- Holds the middle post of a propeller guard out beyond a drone's front rotor.
- Datum: the post's axis; distances run level, back toward the motor.
- Post: an 8.3 mm socket, from 5 to 22 mm, for a bonded joint.
- Motor bracket: two halves that clamp on 8 mm, from 239 to 255 mm.
- Carried at the post: about 17 g, the post and its share of the guard rails.
- The rotor below turns at 50 rev/s in hover and 75 at most, and shakes whatever it can.
- Outdoors, in spray.
- 200 a year.

This is a cantilever with a small weight at its end, so stiffness for its mass is what counts. I saw it from 8 x 1 mm tube in 7075-T6 and anodise it. A solid 8 mm rod would be 1.5 times as stiff but 2.3 times as heavy.

It is 250 mm long: it bottoms in the post's socket at 5 mm and ends at 255 mm, which puts 16 mm of it in the clamp.

The vibration is not settled. With 239 mm free, the tube's end stiffness is about 2.2 N/mm. With 17 g there and a quarter of its own 15 g, it rings near 50 Hz, right at hover speed. The rails may shift or damp this, so the built guard must be measured, and retuned if it rings.

The model, in FreeCAD:

```python
"""Main spoke, along z toward the motor. z = 0 is its end in the post's socket, 5 mm from the post's axis."""

import FreeCAD as App
import Part
from FreeCAD import Vector

MAIN_SPOKE = (8, 1, 250)


def tube(d, wall, length):
    piece = Part.makeCylinder(d / 2, length)
    bore = Part.makeCylinder(d / 2 - wall, length)
    return piece.cut(bore)


result = tube(*MAIN_SPOKE)
Part.show(result)
```
